The left flank of a test station's cabinet needs a removable cover that also carries a fan and the mains isolator.

Datum: midway between two frame posts, 100 above the floor; sizes in mm.

- Posts are 40 square, centred 278.5 either side of the datum, each with M5 threads 70, 370 and 670 up. They are welded, so expect about 1 of error.
- The posts stand on a bottom rail, also 40 square and flush with them outside; its underside is level with the datum.
- The desk top's skirt begins 708 up.
- The front apron, 1.5 thick, laps over the cover along the front post and shares its screws.
- Filter fan, centred 320 up: body 124 square, M4 screws on a 138 square.
- Isolator, centred 600 up: body 40 round, M3 screws 54 apart on a level line. IEC 60204-1 wants it at least 600 above the floor.
- The cover must be earthed by a lead inside, near its top.
- 40 covers a year.

It is a cover, not a structural panel: the posts hold the frame square without it. So 1.2 mm steel is enough, laser-cut because most of the work is holes. The sheet is 597 × 707.5 mm, reaching across both posts and stopping 0.5 mm under the desk's skirt.

The posts back the two upright edges, and the bottom rail backs the lower one. The upper edge hangs free between them, so I fold 20 mm of it inward over 507 mm, which leaves 5 mm to each post. Slots 2 mm wide free the ends of the bend. That flange also takes the M5 earth stud, out of sight.

The six M5 screws get 6.6 mm holes, 0.8 mm of play all round, to absorb most of the frame's welding error. The fan has a 125 mm square cut-out and holes for M4 clinch nuts, since its screws need more thread than thin sheet gives. The isolator's 41 mm hole is 700 mm above the floor, safely over the standard's 600.

CAD program (FreeCAD, mm):

```python
"""Left side skin, drawn lying flat: the origin is the brief's datum, on the outer face; y runs up the cabinet and z outward.
Constants that end in _Z are heights above the floor, 100 more than above the datum."""

import FreeCAD as App
import Part
from FreeCAD import Vector
import math

THIN = 1.2
SKIN = 1.5
TUBE = 40
SEAM = 0.5
RELIEF_W = 2
CLEAR = {3: 3.4, 4: 4.5, 5: 5.5, 6: 6.6, 8: 9}  # ISO 273, medium
CLINCH = {4: (5.4, 7.9), 5: (6.4, 8.7)}  # shank, body
SKIN_HOLE = 6.6  # for M5, with play for the welded frame
DESK_Z = 885
SKIRT_Z = 100
DEPTH = 850
DESK_EDGE = 77
RECESS_D = 250
APRON_H = DESK_Z - DESK_EDGE - SEAM - SKIRT_Z
BACK_Y = DEPTH - SKIN
MID_Y = RECESS_D + SKIN + TUBE / 2
REAR_Y = BACK_Y - TUBE / 2
CABINET_SPAN = REAR_Y - MID_Y
SKIN_SCREW_Z = (170, 470, 770)
FLANGE, SKIN_STUD = 20, 11.5
FAN_Z = 420
FAN_CUT = 125
FAN_SCREWS = 138
ISOLATOR_Z = 700
ISOLATOR_HOLE = 41
ISOLATOR_SCREWS = 54
Y = Vector(0, 1, 0)
Z = Vector(0, 0, 1)
SIDES = (-1, 1)


def pair(span, y):
    """Two points at height y, either side of the centre line."""
    return [Vector(side * span / 2, y, 0) for side in SIDES]


def hole(at, radius, axis=Z):
    """A cutter through one sheet. at: on the outer face, which looks along axis."""
    return Part.makeCylinder(radius, 3 * THIN, at - axis * (2 * THIN), axis)


def flange(at, out, length, height, t, toward=-Z):
    """A square bend and its leg. at: the middle of the outer corner, 2 t beyond the web's edge."""
    along = out.cross(toward)
    start = at - along * (length / 2)

    def point(x, y):
        return start + out * x + toward * y

    def bend(radius):
        mid = radius * math.sqrt(0.5)
        return Part.Arc(
            point(-2 * t, 2 * t - radius),
            point(-2 * t + mid, 2 * t - mid),
            point(-2 * t + radius, 2 * t),
        ).toShape()

    leg = Part.makePolygon([point(0, 2 * t), point(0, height), point(-t, height), point(-t, 2 * t)])
    edge = Part.makeLine(point(-2 * t, t), point(-2 * t, 0))
    section = Part.Wire([bend(2 * t)] + leg.Edges + [bend(t), edge])
    return Part.Face(section).extrude(along * length)


def side_skin():
    width, lip = CABINET_SPAN + TUBE, CABINET_SPAN - TUBE - 10

    # web, with a relief slot at each end of the bend
    inner, outer = lip / 2, lip / 2 + RELIEF_W
    web_top = APRON_H - 2 * THIN
    slot_y = APRON_H - 4 * THIN + RELIEF_W / 2
    sides = Part.makePolygon([
        Vector(-outer, slot_y, 0),
        Vector(-outer, APRON_H, 0),
        Vector(-width / 2, APRON_H, 0),
        Vector(-width / 2, 0, 0),
        Vector(width / 2, 0, 0),
        Vector(width / 2, APRON_H, 0),
        Vector(outer, APRON_H, 0),
        Vector(outer, slot_y, 0),
    ])
    top = Part.makePolygon([
        Vector(inner, slot_y, 0),
        Vector(inner, web_top, 0),
        Vector(-inner, web_top, 0),
        Vector(-inner, slot_y, 0),
    ])
    left_end, right_end = [
        Part.Arc(
            Vector(side * outer, slot_y, 0),
            Vector(side * (inner + RELIEF_W / 2), slot_y - RELIEF_W / 2, 0),
            Vector(side * inner, slot_y, 0),
        ).toShape()
        for side in SIDES
    ]
    outline = Part.Wire(sides.Edges + [right_end] + top.Edges + [left_end])
    web = Part.Face(outline).extrude(Z * -THIN)

    skin = web.fuse(flange(Vector(0, APRON_H, 0), Y, lip, FLANGE, THIN)).removeSplitter()

    fan_y = FAN_Z - SKIRT_Z
    fan = Part.makeBox(FAN_CUT, FAN_CUT, THIN, Vector(-FAN_CUT / 2, fan_y - FAN_CUT / 2, -THIN))
    fan = fan.makeFillet(3, [e for e in fan.Edges if e.BoundBox.ZLength > THIN / 2])

    cuts = [fan]
    for z in SKIN_SCREW_Z:
        cuts += [hole(p, SKIN_HOLE / 2) for p in pair(CABINET_SPAN, z - SKIRT_Z)]
    cuts.append(hole(Vector(0, APRON_H, -SKIN_STUD), 5 / 2, Y))
    for side in SIDES:
        cuts += [hole(p, CLINCH[4][0] / 2) for p in pair(FAN_SCREWS, fan_y + side * FAN_SCREWS / 2)]
    return skin.cut(cuts)


isolator_y = ISOLATOR_Z - SKIRT_Z
cuts = [hole(Vector(0, isolator_y, 0), ISOLATOR_HOLE / 2)]
cuts += [hole(p, CLEAR[3] / 2) for p in pair(ISOLATOR_SCREWS, isolator_y)]

result = side_skin().cut(cuts)
Part.show(result)
```
